Rotors on this spraying drone have two blades that fold. We need the blade for those that turn anticlockwise seen from above, 1,800 a year.

It swings on an upright post, 13.9 mm in diameter, 25 mm from the rotor's axis. Above and below are plastic washers, 23 mm across; a spring closes the space between them to 10 mm. Between the two posts stands a rectangular block, whose faces are 16.2 mm from the post's centre and 24 mm wide. It must stop the blade after a little over a right angle of swing either way. Neighbouring rotors limit the tip to 315 mm from the rotor's axis.

Each rotor has to lift 52 N at 4,400 rpm and 97 N at 6,000. The motor gives 1.8 N m steadily and 3.5 at peak. Blades work in pesticide mist, get knocked in transport and are replaced in pairs.

Twisted, thin and needed by the thousand: that is a moulded part. Glass-filled nylon, PA6-GF30, is stiff enough for the thin outer half and tough enough for knocks.

Pull decides the root. At 6,000 rpm the blade pulls about 1.8 kN. On the post that is 1,800 / (14 x 10) = 13 MPa, with 19 MPa across the 24 mm eye and an estimated 45 at its hole's edge. The root beyond is 5 mm thick; only the eye stands to the full 10 mm between the washers. Its straight flanks, 24 mm apart, meet the block's corners at 107° of swing.

The tip lies 280 mm from the post, so 305 from the axis. The chord is widest, 43.9 mm (41.5 seen from above), at 67 mm out and narrows to 13.6. Pitch falls from 19° there to 6.5° at the tip, so that every section from there out advances about 200 to 220 mm a turn. Thickness falls from 5 to 1.5 mm, which keeps mass away from the tip, and the trailing edge keeps 1 mm so that the mould fills.

The model, in CadQuery:

```python
"""Anticlockwise blade. The origin is the post's centre at half the eye's height; x runs to the tip, z is up, and the spread blade's rotor axis lies at x = -25."""

import math
import cadquery as cq

BLADE_POST = 14
BLADE_ROOT = (12, 17, 5)
BLADE_EYE = 10
BLADE_CONE = 8
BLADE_CAMBER = 2.5
BLADE_ROWS = [(17, 12, 12, 0, 5, 5), (24, 12.3, 13.3, 4, 4.9, 4), (33, 12.9, 16.6, 11, 4.7, 2.4), (46, 13.8, 22, 18, 4.5, 1.3), (67, 15, 26.5, 19, 4.3, 1), (97, 15.3, 25.5, 15.5, 4, 1),
              (132, 14.6, 22.5, 12.5, 3.5, 1), (168, 13.5, 19, 10, 3, 1), (204, 12.2, 16, 8.5, 2.6, 1), (236, 10.5, 13, 7.5, 2.2, 1), (262, 8.6, 9.8, 7, 1.8, 1), (280, 6.5, 7, 6.5, 1.5, 1)]
BLADE_FOIL = [(0, 0), (0.04, 0.45), (0.14, 0.85), (0.3, 1), (0.52, 0.85), (0.76, 0.48), (1, 0)]
SIDES = (1, -1)


def blade_face(row, side, hand):
    """Points of the upper (1) or lower (-1) face at one station, from the leading edge back."""
    s, lead, trail, pitch, thick, land = row
    cone = BLADE_CONE * ((s - BLADE_ROWS[0][0]) / (BLADE_ROWS[-1][0] - BLADE_ROWS[0][0])) ** 2
    return [cq.Vector(s, hand * y, cone + y * math.tan(math.radians(pitch)) + BLADE_CAMBER * (thick - land) * u * (1 - u) + side * (land + (thick - land) * full) / 2)
            for u, full in BLADE_FOIL for y in [lead - u * (lead + trail)]]


hand = 1

sections = []
knots = [u for u, _ in BLADE_FOIL]
for row in BLADE_ROWS:
    upper, lower = blade_face(row, 1, hand), blade_face(row, -1, hand)
    sections.append(cq.Wire.assembleEdges([
        cq.Edge.makeSpline(upper, parameters=knots),
        cq.Edge.makeLine(upper[-1], lower[-1]),
        cq.Edge.makeSpline(lower, parameters=knots),
        cq.Edge.makeLine(lower[0], upper[0]),
    ]))

half, length, thick = BLADE_ROOT
root = (
    cq.Workplane("XY")
    .moveTo(length, half)
    .lineTo(0, half)
    .threePointArc((-half, 0), (0, -half))
    .lineTo(length, -half)
    .close()
    .extrude(thick / 2, both=True)
)
body = cq.Workplane(obj=cq.Solid.makeLoft(sections)).union(root)

for k in SIDES:  # the eye stands proud of the root on both faces
    eye = (
        cq.Workplane("XZ")
        .polyline([(0, k * thick / 2), (half - 0.1, k * thick / 2), (half - 0.3, k * BLADE_EYE / 2), (0, k * BLADE_EYE / 2)])
        .close()
        .revolve(360, (0, 0), (0, 1))
    )
    body = body.union(eye)

post = cq.Workplane("XY").circle(BLADE_POST / 2 + 0.1).extrude(BLADE_EYE / 2, both=True)
result = body.cut(post)
```
